Some users fit shock absorbers to our slide table. Their small steel pins need something hard to strike, because the moving parts are aluminium.

The striking piece sits in the moving face, in a reamed hole of 3.00 mm that is 4.5 mm deep at one end of the slide and goes through 6 mm at the other. Facing it, on the same axis, is the absorber's M8 x 1 threaded hole, about 6.9 mm across its crests. At the end of the stroke the moving face stops 1 mm from that hole's mouth at one end and 2 mm at the other. When no absorber is fitted, the piece must enter the hole freely. Design for blows of 300 N, repeated all day, indoors. It must not work loose. Make 3,000 a year, two for each slide.

A headed button pressed into the 3 mm hole meets this with a single piece. It is turned from 420 stainless and hardened to 50 HRC, so the absorber's pin does not dent it.

The head is 6 mm across. In the empty M8 thread that leaves about 0.45 mm all round, and a 0.6 mm chamfer helps it enter. It stands 2.3 mm proud, so it reaches into the hole at both ends of the slide.

The blow passes through the head's underside into the aluminium: 300 N on a ring from the hole's 3.4 mm mouth to 6 mm is 300 / 19.2 = 16 MPa, low enough not to bed in. The shank only has to hold the button in place. It is 4 mm long, which stays clear of the bottom of the shorter hole, and is ground to 3.03 mm after hardening so that the press fit is repeatable. A 0.3 mm chamfer starts it straight.

CAD program (FreeCAD, mm):

```python
"""Stopper."""

import FreeCAD as App
import Part
from FreeCAD import Vector

STOPPER_D, STOPPER_H, STOPPER_SHANK, SHANK_L = 6, 2.3, 3.03, 4
LEAD_IN = 0.3
head_d = STOPPER_D
head_h = STOPPER_H
edge = 2 * LEAD_IN
shank_d = STOPPER_SHANK

head = Part.makeCylinder(head_d / 2, head_h)
top_edges = [e for e in head.Edges if e.CenterOfMass.z > head_h - 0.01]
head = head.makeChamfer(edge, top_edges)

shank = Part.makeCylinder(shank_d / 2, SHANK_L, Vector(0, 0, -SHANK_L))
bottom_edges = [e for e in shank.Edges if e.CenterOfMass.z < -SHANK_L + 0.01]
shank = shank.makeChamfer(LEAD_IN, bottom_edges)

result = head.fuse(shank).removeSplitter()
Part.show(result)
```
